At a robot's elbow the cables leave the forearm sideways, turn, and cross the elbow axis in a free bow of hose. Something rigid has to lead them from the forearm to the start of that bow.

Datum: the elbow axis, and the forearm's mid-plane square to it.
- Forearm: a machined face 124 mm from the mid-plane, with a 61 mm bore, 12 mm deep, centred 340 mm from the axis.
- Release point: 465 mm from the mid-plane and about 110 mm from the axis, heading straight at it.
- Hose: 39 mm outside, held in a split rubber grommet.
- Cable bundle inside: about 27 mm thick.
- The link arm's head turns about the axis up to 305 mm from the mid-plane.
- The hose tugs and twists at every move.
- Oil and weld spatter.
- 1,500 a year.

One bent tube does the whole job: it carries the hose's end, shields the cables and has no edge along its bend to chafe them. The foot's inner rim is still drawn square, and the cables enter over it: it must be rounded to 1 mm before the guide is made.

I choose 60 × 3 mm tube of S235. Its 54 mm bore holds a grommet round the 39 mm hose and lets the 27 mm bundle pass. The material bends readily and can be welded to a fixing flange.

The tube rises from the forearm, turns once through 90° and points at the elbow axis. The bend's radius is 120 mm, twice the tube's diameter, which a mandrel bender makes without wrinkles and which is gentle on the cables. Straight legs of 231 and 110 mm remain for the bender to grip and for the grommet.

The foot reaches 10 mm into the forearm's bore, which centres it to half a millimetre; the screwed flange takes the load. The horizontal leg's underside is 435 mm from the mid-plane, 130 clear of the turning head.

The part in FreeCAD (millimetres):

```python
"""Cable guide. It stands on the forearm and points at the elbow axis, which is Z here. From its mouth the hose swings in a free bow into the link arm's head."""

import FreeCAD as App
import Part
from FreeCAD import Vector

GUIDE_SPAN = 340
GUIDE_D = 60
GUIDE_WALL = 3
GUIDE_BEND = 120
GUIDE_FACE = 124
GUIDE_TOP = 465
GUIDE_MOUTH = 110  # from the elbow axis

GUIDE_START = GUIDE_FACE - 10


def rod(radius):
    """A round bar along the guide's path: up, through the bend and in to the mouth."""
    bend_x = GUIDE_SPAN - GUIDE_BEND
    bend_z = GUIDE_TOP - GUIDE_BEND
    upright = Part.makeCylinder(radius, bend_z - GUIDE_START, Vector(GUIDE_SPAN, 0, GUIDE_START))
    disc = Part.Face(Part.Wire(Part.makeCircle(radius, Vector(GUIDE_SPAN, 0, bend_z))))
    bend = disc.revolve(Vector(bend_x, 0, bend_z), Vector(0, -1, 0), 90)
    arm = Part.makeCylinder(radius, bend_x - GUIDE_MOUTH, Vector(bend_x, 0, GUIDE_TOP), Vector(-1, 0, 0))
    return upright.multiFuse([bend, arm]).removeSplitter()


guide = rod(GUIDE_D / 2).cut(rod(GUIDE_D / 2 - GUIDE_WALL))

result = guide
Part.show(result)
```
